A 1.5 kW servo motor lies across a robot's fast carriage and needs a cover against knocks and touch from above and both sides.

Measure from the motor's axis, and along it from the rear face of the bracket that carries the drive. The bracket is a plate 15 mm thick and 117 mm wide, centred on the axis, with its top at 76 mm. Its two upright edges can take M4 threads. Gearbox and motor reach 262 mm back from it; the motor's flange is 100 mm square. The plugs point down. Their cables, up to 10 mm thick, run level from the front side, 62 mm below the axis, and must stay free when the cover comes off upward.

The motor gets warm. The carriage accelerates at up to 26 m/s² and carries everything you add. 60 a year.

The bracket can carry the cover alone, so nothing else has to be fitted. I bend one 1.5 mm sheet of 5052-H32 into an arch that is 117 mm wide inside and grips the bracket's two edges. It laps 11 mm over them, with two M4 screws on each side.

The arch is 276 mm long and ends 3 mm behind the motor. Each side stands 8.5 mm from the motor's flange, and the top about 50 mm above it. The rear end, the underside and a gap above the bracket stay open, so warm air can leave. The upper corners are rolled to a radius of 28 mm.

The sides stop 56 mm below the axis. The cables' upper surface is at 57 mm, so they pass under the edge, and the cover lifts off without unplugging anything.

It weighs about 0.46 kg, so 26 m/s² gives 12 N on the four screws. Steel would weigh almost three times as much.

The model, in CadQuery:

```python
"""Motor cover.

The origin lies on the motor's axis, at the end that laps the bracket: 11 mm past the bracket's rear face.
The motor lies toward -x, its cables come from -y, and z is up.
"""

import cadquery as cq


def around(middle, size):
    return (middle - size / 2, middle + size / 2)


def wider(pair, by):
    return (pair[0] - by, pair[1] + by)


CLEAR = {3: 3.4, 4: 4.5, 5: 5.5, 6: 6.6, 8: 9, 10: 11, 12: 13.5, 16: 18}
SHEET = 1.5
LIFT_PINION = (-540, 736)
LIFT_MOUNT_Y = around(LIFT_PINION[0], 117)
MOTOR_COVER_X, MOTOR_COVER_Z, MOTOR_COVER_R = (-379, -103), (680, 838), 28
MOTOR_COVER_SCREWS = (-109, (700, 770))

ORIGIN = (MOTOR_COVER_X[1], *LIFT_PINION)  # where the origin of the piece lies in the robot

(front, back), (low, high) = wider(LIFT_MOUNT_Y, SHEET), MOTOR_COVER_Z
length = MOTOR_COVER_X[1] - MOTOR_COVER_X[0]

inside = (
    cq.Workplane("XY", origin=(MOTOR_COVER_X[0], front + SHEET, low))
    .box(length, back - front - 2 * SHEET, high - low - SHEET, centered=False)
    .edges("|X and >Z")
    .fillet(MOTOR_COVER_R - SHEET)
)
cover = (
    cq.Workplane("XY", origin=(MOTOR_COVER_X[0], front, low))
    .box(length, back - front, high - low, centered=False)
    .edges("|X and >Z")
    .fillet(MOTOR_COVER_R)
    .cut(inside)
)
screws = (
    cq.Workplane("XZ", origin=(0, back, 0))
    .pushPoints([(MOTOR_COVER_SCREWS[0], z) for z in MOTOR_COVER_SCREWS[1]])
    .circle(CLEAR[4] / 2)
    .extrude(back - front)
)

result = cover.cut(screws).translate(tuple(-c for c in ORIGIN))
```
